Design the plate that passes a syringe's push to the sliding rod of a classroom lift. Two work side by side, one on each side of the syringe's axis, with their mid-planes 6.25 from it.

From the rod (2 mm steel, free to turn):
- The carriage's floor, 2.5 thick, has its upper face 7.8 below.
- Its back plate, also 2.5, has its front face 5.5 behind.
- The syringe's thumb disc, 16 in diameter and 1.8 thick, stands 3.75 ahead. Its top leans forward by 2 degrees, and its centre moves from 0.1 below the rod to 1.4 above it over the stroke.
- Another rod comes down to 15 above when the lift folds.

The disc pushes back with up to 20 N per plate and pulls forward to lower the lift. The carriage mustn't tip. It goes together by hand, without glue. 40,000 a year.

The disc has to push, pull and still rise freely, so it stands in an upright window. The plate is laser-cut 2.5 plywood, 18 x 18.5, with its top 10.7 above the rod.

At the plate's inner face the disc's chord is 12.5 high, and it moves 1.5. The window is 16.5 high and 2.7 wide, so the leaning disc doesn't jam.

Against a straight rear edge the disc's lower part would touch first, below the rod, and tip the carriage. A rounded pad, 4 long and 0.4 high, sits level with the rod and takes the push there. The wood between pad and rod hole is 1.7 thick and is squeezed, not bent. On the rod, 20 N over 2 x 2.5 mm is 4 MPa.

The rod hole is 2.2. A 10 mm foot and a 9 mm ear, both one sheet deep with lead-ins, press into the floor and the back. The foot lies under the window and backs up the 0.45 strip left below it.

The part in build123d (millimetres):

```python
"""Inner fin, seen from the side: x runs to the rear from the middle of its length, y up from the floor's upper face.

The rod is at (3.5, 7.8); FIN_REAR and WINDOW_Y count from it, to the rear.
"""

from build123d import *

PLY = 2.5
TAB_LEAD = 0.4  # lead-in on the corners of tabs
PIVOT_D = 2.2  # running fit of holes and slots on a rod
PIVOT_UP = 10.5
SLIDER_H = 18.5
SLIDER_GAP = 0.2  # under its floor
FIN_L, FIN_REAR, FIN_R = 18, 5.5, 4
FIN_FOOT, FIN_EAR = 10, 9  # tabs into the floor and the back
WINDOW_Y, WINDOW_W, WINDOW_H, WINDOW_Z = -3.75, 2.7, 16.5, 8.7
PAD_L, PAD_H = 4, 0.4  # on the window's rear edge, level with the rod
LOW_Z = PLY + PIVOT_UP
FLOOR_Z = 2 * PLY + SLIDER_GAP  # upper face of the slider's floor
FIN_Y = FIN_REAR - FIN_L / 2


def tab(length):
    """A tab one sheet deep that hangs below the x axis, with a lead-in on both corners."""
    with BuildSketch() as outline:
        Rectangle(length, PLY, align=(Align.CENTER, Align.MAX))
        chamfer(outline.vertices().group_by(Axis.Y)[0], TAB_LEAD)
    return outline.sketch


def panel(length, height, radius):
    """A panel that stands on the x axis, with its upper corners rounded."""
    with BuildSketch() as outline:
        Rectangle(length, height, align=(Align.CENTER, Align.MIN))
        fillet(outline.vertices().group_by(Axis.Y)[-1], radius)
    return outline.sketch


def arc_radius(chord, height):
    return (chord**2 / 4 + height**2) / (2 * height)


def fin_outline():
    """The plate without its window: a foot for the floor, an ear for the back and the hole for the sliding rod."""
    with BuildSketch() as outline:
        add(panel(FIN_L, SLIDER_H, FIN_R))
        add(tab(FIN_FOOT))
        with Locations((FIN_L / 2, SLIDER_H / 2)):
            add(tab(FIN_EAR), rotation=90)
        with Locations((-FIN_Y, LOW_Z - FLOOR_Z)):
            Circle(PIVOT_D / 2, mode=Mode.SUBTRACT)
    return outline.sketch


pad_r = arc_radius(PAD_L, PAD_H)
with BuildSketch() as window:
    with Locations((0, WINDOW_Z)):
        Rectangle(WINDOW_W, WINDOW_H)
    with Locations((WINDOW_W / 2 - PAD_H + pad_r, LOW_Z - FLOOR_Z)):
        Circle(pad_r, mode=Mode.SUBTRACT)
with BuildPart() as fin:
    with BuildSketch():
        add(fin_outline())
        # The leaning thumb disc pushes on the window's pad, in line with the rod, so the slider doesn't tip.
        # It pulls on the front edge, and is free to rise.
        with Locations((WINDOW_Y - FIN_Y, 0)):
            add(window.sketch, mode=Mode.SUBTRACT)
    extrude(amount=PLY / 2, both=True)

result = fin.part
```
